A 6 mm output shaft leaves a model's tub through an open slot and carries a track sprocket. This part supports the shaft outside the tub and closes the slot.

Datum: shaft axis and the tub's outer wall.
- Slot: 7.5 mm wide, from just below the shaft to the tub's rim, 29 mm above the axis. Nothing may stand above the rim.
- Three 2.3 mm pilot holes in the wall for 2.9 mm tapping screws: 20 mm up and 10.5 mm to each side, and 14 mm straight down.
- Bush to be carried: 10 mm outside, 6 mm long in all, including a 14 x 2 mm flange at its outer end.
- Sprocket: inner face 21.5 mm out, track centre 35.5 mm out. It pulls up to 37 N.
- The shaft's next bush is 15 mm inside the wall.

That makes three bushes on one shaft, and the tub is not accurate enough to line them up. Expect grit. 20 a year, no moulds.

I carry the bush as far out as the sprocket allows. The seat's face is 18.7 mm from the wall; with the 2 mm flange that leaves 0.8 mm to the sprocket. The bush then takes about 37 x 50.5 / 32.7 = 57 N. Its 10 mm body bears on about 3.6 mm of the seat, behind the lead-in, so the nylon sees only 57 / (10 x 3.6) = 1.6 MPa and can hold it.

A cone on a flat plate suits that load, and sintered PA12 makes both in one piece without a mould. The cone tapers from 20 to 15 mm across. The seat is reamed to 9.92 mm for a press fit.

The plate is 2.5 mm thick and 30 mm wide. It runs from 19 mm below the shaft to 30 mm above it, 1 mm more than the rim, and so covers the whole slot wherever the screws sit in their holes.

Three bushes in line would bind if the screws placed the housing. Its holes are therefore 4 mm for 2.9 mm screws, and washers cover them: the shaft finds its own line before the screws are tightened. But this play of 0.55 mm each way moves the plate's top edge too: a plate that ended 29 mm above the shaft could stand 0.55 mm above the rim, which isn't allowed, or leave a gap as wide for grit. With the extra 1 mm it always stands proud at first, by 0.45 to 1.55 mm, and is filed flush with the rim once the screws are tight. A rag in the slot keeps the filings off the shaft and out of the tub. Behind the bush an 8 mm bore leaves room for grease, which is the only seal.

The part in build123d (millimetres):

```python
"""Drive housing. Closes the slot in the tub and carries the outboard bush; its wide holes let it line up with the shaft"""

from build123d import *

UP = (Align.CENTER, Align.CENTER, Align.MIN)
SOFT_PRESS = 0.08  # interference in plastics
LEAD_IN = 0.4
TUB_HALF = 71.5
RIM_Z = 94
TRACK_X = 107
SPROCKET = (479, 65)
SPROCKET_W = 28
SHAFT_D = 6
BRONZE_D = 10
BRONZE_L = 6
SPROCKET_X = TRACK_X - SPROCKET_W / 2
HOUSING_T, HOUSING_END, HOUSING_SCREWS = 2.5, SPROCKET_X - 2.8, ((-10.5, 20), (10.5, 20), (0, -14))
HOUSING_SEAT, HOUSING_HOLE = BRONZE_D - SOFT_PRESS, 4
FILING = 1  # extra height, filed flush with the rim once the screws are tight


def turned(*profile):
    """A solid of revolution about z from (diameter, z) corners."""
    with BuildPart() as part:
        with BuildSketch(Plane.XZ):
            Polygon(*[(d / 2, z) for d, z in profile], align=None)
        revolve(axis=Axis.Z)
    return part.part


def led_bore(d, depth, lead=LEAD_IN):
    """What a bore with a lead-in takes away, from z = 0 down."""
    return turned((0, 0), (d + 2 * lead, 0), (d, -lead), (d, -depth), (0, -depth))


depth = HOUSING_END - TUB_HALF
with BuildPart() as housing:
    with BuildSketch():
        with Locations((0, -19)):
            Rectangle(30, RIM_Z + FILING - SPROCKET[1] + 19, align=(Align.CENTER, Align.MIN))
        with Locations(*HOUSING_SCREWS):
            Circle(HOUSING_HOLE / 2, mode=Mode.SUBTRACT)
    extrude(amount=HOUSING_T)
    fillet(housing.edges().filter_by(Axis.Z).filter_by(GeomType.LINE).group_by(Axis.Y)[0], 13)
    Cone(10, 7.5, depth, align=UP)
    with Locations((0, 0, depth)):
        add(led_bore(HOUSING_SEAT, BRONZE_L), mode=Mode.SUBTRACT)
        Hole(SHAFT_D / 2 + 1)  # grease space

result = housing.part
```
